One air supply has to reach five tubes inside a small box on the wrist.

- Datum: the box's centre at tube height; x along the box, y toward the forearm.
- All tubes are soft polyurethane, 6 mm outside and 4 mm bore.
- Four leave toward −y, at x = ±9.5 and ±28.5. Two leave toward +y, at x = ±28.5; one of these is the supply.
- The box's inner walls are at y = ±15.7.
- Screw posts of 2.4 mm radius stand at x = ±38.5, y = 0.
- Ribs in floor and lid, up to 1.4 mm thick, at x = ±24.6, close round an 8.6 mm diameter.
- Tubes are pushed on before the part goes into the box.
- −60 to +110 kPa, with no leak that a soap test shows.
- Quantity: 20,000 a year.

Six tubes in one plane suggest a straight gallery with barbs on both sides, so that the mould parts through all of them. The ribs fix the outside at 8.4 mm. The posts leave 72.2 mm between them; the tube is 66 mm long, which keeps room for a stopper's head.

A slide has to form the gallery from one end, so that end stays open and a separate plug is cemented in. This decides the material: ABS takes solvent cement, acetal and PP do not. The mouth is 6.4 mm, straight for the last 3 mm where the plug sits. From there the bore tapers to 5.2 mm for the long slide, and the far end is closed by a 1.6 mm wall. At the thinnest wall, 1 mm, the stress is 0.11 × 3.2 / 1 = 0.35 MPa.

Each barb starts at a shoulder 6.5 mm from the axis and ends at 14 mm, inside the wall. Its 4.9 mm crest stretches the tube 22%; the port is 2.2 mm.

CAD program (CadQuery, mm):

```python
"""Manifold."""

import cadquery as cq

FINGERS = {"index": (53.5, 199, 23, 40), "middle": (23.5, 213, 6.5, 44), "ring": (-10.5, 210, -8, 42), "little": (-41, 202, -20, 38)}
TUBE_D = 6
BARB_L, BARB_SHANK, BARB_CREST, BARB_TIP, AIR_BORE = 7.5, 4.2, 4.9, 3.9, 2.2  # for 6 x 4 tube
PORT_AT = 6.5
PORT_PITCH = 19
PORTS = {name: (1.5 - k) * PORT_PITCH for k, name in enumerate(FINGERS)}
MANIFOLD_D, MANIFOLD_L, MANIFOLD_BORE, STOPPER_L = 8.4, 66, 6.4, 3


def turned(profile):
    """A solid of revolution about z, from radii and heights."""
    return cq.Workplane("XZ").polyline(profile).close().revolve(360, (0, 0, 0), (0, 1, 0))


def barb(shoulder):
    """Radii and heights of a barb for 6 x 4 tube, from its shoulder to its tip."""
    crest = shoulder + BARB_L / 2.5
    return [(BARB_SHANK / 2, shoulder), (BARB_SHANK / 2, crest), (BARB_CREST / 2, crest + 0.3), (BARB_TIP / 2, shoulder + BARB_L)]


def port():
    """A shoulder and its barb along z, from the manifold's axis."""
    return turned([(0, 0), (TUBE_D / 2 - 0.3, 0), (TUBE_D / 2 - 0.3, PORT_AT), *barb(PORT_AT), (0, PORT_AT + BARB_L)])


def port_bore(beyond=1):
    end = PORT_AT + BARB_L
    return turned([(0, 0), (AIR_BORE / 2, 0), (AIR_BORE / 2 + 0.06, end), (AIR_BORE / 2 + 0.06, end + beyond), (0, end + beyond)])


# position along x, and turn about x
PORT_PLACES = [(x, 90) for x in PORTS.values()] + [(PORTS[name], -90) for name in ("index", "little")]
MANIFOLD_TAPER = 0.6


def manifold_bore(beyond=1):
    end, radius = MANIFOLD_L / 2, MANIFOLD_BORE / 2
    profile = [(0, 1.6 - end), (radius - MANIFOLD_TAPER, 1.6 - end), (radius, end - STOPPER_L), (radius, end + beyond), (0, end + beyond)]
    return turned(profile).rotate((0, 0, 0), (0, 1, 0), 90)


manifold = cq.Workplane("YZ").workplane(offset=-MANIFOLD_L / 2).circle(MANIFOLD_D / 2).extrude(MANIFOLD_L)
for x, turn in PORT_PLACES:
    manifold = manifold.union(port().rotate((0, 0, 0), (1, 0, 0), turn).translate((x, 0, 0)))
for x, turn in PORT_PLACES:
    manifold = manifold.cut(port_bore().rotate((0, 0, 0), (1, 0, 0), turn).translate((x, 0, 0)))
manifold = manifold.cut(manifold_bore())

result = manifold
```
